Between a turning spindle and the long spring that pushes it out, a push screwdriver needs a thrust pad, so that the spring isn't wound up.

- Spindle: flat end, 9 mm across with a 0.5 mm chamfer. It makes about two turns per stroke against the pad.
- Spring: 1 mm wire, 12.2 mm outside, 10.2 mm inside, pressing with 8 to 28 N. The pad must keep its end centred.
- Both slide 120 mm in a 13 mm steel bore, greased. The pad must not jam or scrape there.
- With the tool shut, the spring is 65 mm long and must not be hindered from closing.
- 10,000 a year, dropped in loose from the rear.

Acetal runs well on steel, and the pressure is small: 28 N on the spindle's end is under 1 MPa. At 10,000 a year a mould pays.

The head is 12.6 mm across, which guides it in the 13 mm bore, and 2.2 mm thick. Behind it a stem enters the spring. It tapers from 9.8 to 9.6 mm for draft and centres the 10.2 mm coils. The plug is 7 mm long in all, so the stem reaches into only a few coils.

A solid stem would sink as it cools, so it is cored out from 5.8 to 6.0 mm. That leaves walls of about 2 mm, close to the head's thickness, with a 1 mm radius at the core's floor.

A moulding gate always leaves a stub. I put it on a flat cut 0.6 mm into the rim. Trimmed to 0.5 mm, the stub stays inside the rim's circle and can't rub on the bore.

The model, in FreeCAD:

```python
"""Spring plug."""

import FreeCAD as App
import Part
from FreeCAD import Vector

PLAY = 0.1
PLUG_D, PLUG_HEAD, PLUG_STEM_D, PLUG_CORE_D, PLUG_L = 12.6, 2.2, 9.8, 5.8, 7
GATE_FLAT_AT = PLUG_D / 2 - 0.6  # deeper than the gate's vestige, which is trimmed to 0.5 or less


def half_section(*corners):
    """The half section of a round piece, from corners (x, diameter)."""
    points = [Vector(x, d / 2, 0) for x, d in corners]
    return Part.Face(Part.makePolygon(points + points[:1]))


# The thrust pad between spindle and spring
plug = half_section(
    (0, 0), (0, PLUG_D), (PLUG_HEAD, PLUG_D), (PLUG_HEAD, PLUG_STEM_D), (PLUG_L, PLUG_STEM_D - 2 * PLAY),
    (PLUG_L, PLUG_CORE_D + 2 * PLAY), (PLUG_HEAD, PLUG_CORE_D), (PLUG_HEAD, 0)
).revolve(Vector(0, 0, 0), Vector(1, 0, 0), 360)
circles = [e for e in plug.Edges if isinstance(e.Curve, Part.Circle)]
plug = plug.makeFillet(1, [min(circles, key=lambda e: e.Curve.Radius)])

# The gate lies on a flat, below the rim that slides in the bore
plug = plug.cut(Part.makeBox(2 * PLUG_L, PLUG_D, 2 * PLUG_D, Vector(-PLUG_L, GATE_FLAT_AT, -PLUG_D)))

result = plug
Part.show(result)
```
